In a vacuum furnace one bare wire runs up and down 24 times round a crucible. Five identical rings, stacked at 31 mm pitch, keep the runs apart.

- Wire: 0.8 mm, on an 18 mm radius, one run every 15°. It carries 11 A, reaches 1,650 °C and must slide as it grows.
- On the top ring the wire's bends hang from the part; the whole wire weighs 27 g.
- Crucible: 31 mm outside. It is slid in and out through the rings.
- Heater can round the rings: 41.2 mm bore, earthed.
- Metal spacers between the rings: 40.8 mm outside, 40.4 mm bore, to be treated as earthed. They bear on the rings' faces.
- Live wire stays at least 0.8 mm from earthed metal.
- 1e-10 mbar, with arsenic and gallium vapour about.

The year's cells take 200 rings.

The ring has to insulate while touching wire at 1,650 °C, in a vacuum that it mustn't foul. Pyrolytic boron nitride does that. It is deposited on graphite as a plain, oversize blank. The rim is then ground and the holes are diamond drilled, since those two features place the wire.

The rim is 41 mm across, which centres the ring in the can with 0.1 mm all round. The bore is 31.8 mm and lets the crucible pass with 0.4 mm all round.

Twenty-four holes of 1.2 mm stand on the 18 mm radius. They leave the wire 0.4 mm of play, so it slides as it grows. Between neighbouring holes 3.5 mm of ceramic remains, and the upper bends hang over these bridges. From a hole's edge to the spacer is 1.6 mm, twice the required distance.

The ring is 1 mm thick.

The model, in FreeCAD:

```python
"""Heater ring."""

import math

import FreeCAD as App
import Part
from FreeCAD import Vector

POWER_PORT = 180
STACK_D = 41
RING_T = 1
RING_BORE = 31.8
RING_HOLE = 1.2
RUNS = 24
RUN_R = 18
RUN_START = POWER_PORT + 180 / RUNS

ring = Part.makeCylinder(STACK_D / 2, RING_T)
holes = [Part.makeCylinder(RING_BORE / 2, RING_T + 2, Vector(0, 0, -1))]
for i in range(RUNS):
    angle = math.radians(RUN_START + i * 360 / RUNS)
    position = Vector(RUN_R * math.cos(angle), RUN_R * math.sin(angle), -1)
    holes.append(Part.makeCylinder(RING_HOLE / 2, RING_T + 2, position))
ring = ring.cut(holes)

result = ring
Part.show(result)
```
